Three equal rails hold a slide-out filter on the front of a parts washer's pump cover: one on the left, one on the right, one below. That makes 60,000 a year.

All positions are from the filter's centre, on the cover's flat face.

- The filter's holder has a flat brim, 98 mm square overall, 9 mm wide and 0.8 mm thick. It runs 0.5 mm above the cover's face.
- The holder slides straight up and out by hand, and must stop at the bottom when pushed back.
- A foam pad behind the holder pushes it gently away from the cover.
- The cover is 0.8 mm steel. Its flat face ends 68 mm to each side and 62 mm below.
- The rails must not touch each other at the corners.
- They stand in cleaner that holds oil and dirt.

A rail only has to hook over a thin brim, so a strip with one step in it is enough. I blank it from 0.8 mm DC01, 84 mm long, and press the step in a second stroke.

A foot about 10 mm wide is spot-welded to the cover. The strip then rises 1.6 mm at 30 degrees and ends in a flat lip. Under the lip the 0.8 mm brim has 0.8 mm of play in all, so dirt does not jam it, and the pad presses it outward against the lip.

The side rails' steps begin 3.4 mm outside the brim, which leaves room to slide, and their lips overlap it by 4.6 mm. The lower rail is set closer, at 2.3 mm. There the brim's edge meets the slope, which is the bottom stop.

At 84 mm long, the three rails stay clear of each other at the corners. They are powder coated together with the cover.

The model, in CadQuery:

```python
"""Filter rail.

The origin is on the cover's face, where the step begins, at the middle of the rail's length.
x runs along the rail, y towards the filter's centre and z away from the cover.
The filter's centre is at y = 52.4 for the side rails and at y = 51.3 for the lower one.
"""

from math import radians, tan
import cadquery as cq

COVER_T = 0.8
RAIL_L = 84
RAIL_FOOT = 10
RAIL_LIP = 8
RAIL_STEP = 1.6
RAIL_ANGLE = 30

t = COVER_T
run = RAIL_STEP / tan(radians(RAIL_ANGLE))
d = t / 2 * tan(radians(RAIL_ANGLE / 2))  # shift of the sheet's corners from its middle line

# corners of the section at the two bends
foot_under, foot_top = (d, 0), (-d, t)
lip_under, lip_top = (run + d, RAIL_STEP), (run - d, RAIL_STEP + t)


def bend_edge(corner):
    """Selector of the long edge through a corner of the section."""
    return cq.selectors.NearestToPointSelector((0, *corner))


rail = (
    cq.Workplane("YZ")
    .polyline([
        (-RAIL_FOOT, 0),
        foot_under,
        lip_under,
        (RAIL_LIP, RAIL_STEP),
        (RAIL_LIP, RAIL_STEP + t),
        lip_top,
        foot_top,
        (-RAIL_FOOT, t),
    ])
    .close()
    .extrude(RAIL_L / 2, both=True)
)

# inside radius t, outside radius 2 t
rail = rail.edges(bend_edge(foot_top) + bend_edge(lip_under)).fillet(t)
rail = rail.edges(bend_edge(foot_under) + bend_edge(lip_top)).fillet(2 * t)

result = rail
```
